The part is a ring that closes the space round a robot's turning tool flange and takes the heads of the reducer's fixing screws. Heights count from the seat of the reducer's housing.

The ring lies on the housing's 64 mm flange at 6 mm. Four M3 cap screws on a 56 mm circle pass through it, and their heads must bear at 7.5 mm. Inside the ring turns the reducer's output, 48 mm across, up to 11 mm. There the tool flange begins: 59 mm across, up to 18 mm, turning at up to 1,000 degrees/s. Neither may touch the ring. A recess of 64.4 mm surrounds the ring up to 10 mm.

Coolant and chips reach it. We build 3,000 arms a year, with one ring each.

A plain round part with a step: I turn it from 6061-T6 tube, then drill and counterbore it, and paint it. The lower face and the floors of the counterbores are masked and stay bare, as paint there would creep under the load and slacken the screws.

It is 64 mm across, like the flange under it, and runs from 6 to 14.5 mm. The lower bore is 48.8 mm and the upper one 59.8, so 0.4 mm stays free all round both turning parts while the ring is centred. It has no pilot and can lie 0.2 mm off in its recess; 0.2 mm then stays free on the near side. The step between them lies at 10.5 mm, 0.5 under the tool flange. Chips meet a narrow, stepped gap on their way to the reducer. At the four counterbores, which break through the upper bore, its mouth is wider: 1.5 mm, over a length of 4.8 mm. Chips can fall on the screw heads there, and only the 0.5 mm under the tool flange and the 0.4 mm round the output keep them from the reducer.

The counterbores are 6 mm wide and go down to 7.5 mm, which leaves 1.5 mm under the heads. A 3 mm high M3 head then ends at 10.5, clear of the flange that turns over it. The counterbores leave 1 mm of wall on the outside and 0.6 mm toward the lower bore, the thinnest place of the ring.

The model, in FreeCAD:

```python
"""Flange ring."""

import math
import FreeCAD as App
import Part
from FreeCAD import Vector

LEAD = 0.5
CLEARANCE = {3: 3.4, 4: 4.5, 5: 5.5, 6: 6.6, 10: 12}
UP = Vector(0, 0, 1)


def polar(radius, angle):
    return radius * math.cos(math.radians(angle)), radius * math.sin(math.radians(angle))


def ring(z, circle, count):
    start = 180 / count
    return [Vector(*polar(circle / 2, start + 360 * k / count), z) for k in range(count)]


T_GEAR_FLANGE = (64, 6)  # diameter, thickness
T_GEAR_OUTPUT = (48, 11)  # diameter, z of its face

FLANGE_D = 59
FLANGE_BACK = T_GEAR_OUTPUT[1]
RING_TOP, RING_STEP, RING_SEAT = 14.5, FLANGE_BACK - 0.5, 7.5
RING_D, RING_BOTTOM = T_GEAR_FLANGE

# Corners (diameter, z)
RING_PROFILE = [
    (T_GEAR_OUTPUT[0] + 0.8, RING_BOTTOM),
    (RING_D - 2 * LEAD, RING_BOTTOM),
    (RING_D, RING_BOTTOM + LEAD),
    (RING_D, RING_TOP - LEAD),
    (RING_D - 2 * LEAD, RING_TOP),
    (FLANGE_D + 0.8, RING_TOP),
    (FLANGE_D + 0.8, RING_STEP),
    (T_GEAR_OUTPUT[0] + 0.8, RING_STEP),
]

corners = [Vector(d / 2, 0, z) for d, z in RING_PROFILE]
section = Part.Face(Part.makePolygon(corners + corners[:1]))
piece = section.revolve(Vector(0, 0, 0), UP, 360)

# Counterbores for the heads of the T gear screws, and their clearance holes
RING_CUTS = []
for p in ring(RING_SEAT, 56, 4):
    RING_CUTS.append(Part.makeCylinder(6 / 2, RING_TOP - RING_SEAT + 1, p, UP))
    RING_CUTS.append(Part.makeCylinder(CLEARANCE[3] / 2, RING_SEAT - RING_BOTTOM + 2, p - UP * (RING_SEAT - RING_BOTTOM + 1), UP))

result = piece.cut(RING_CUTS).removeSplitter()
Part.show(result)
```
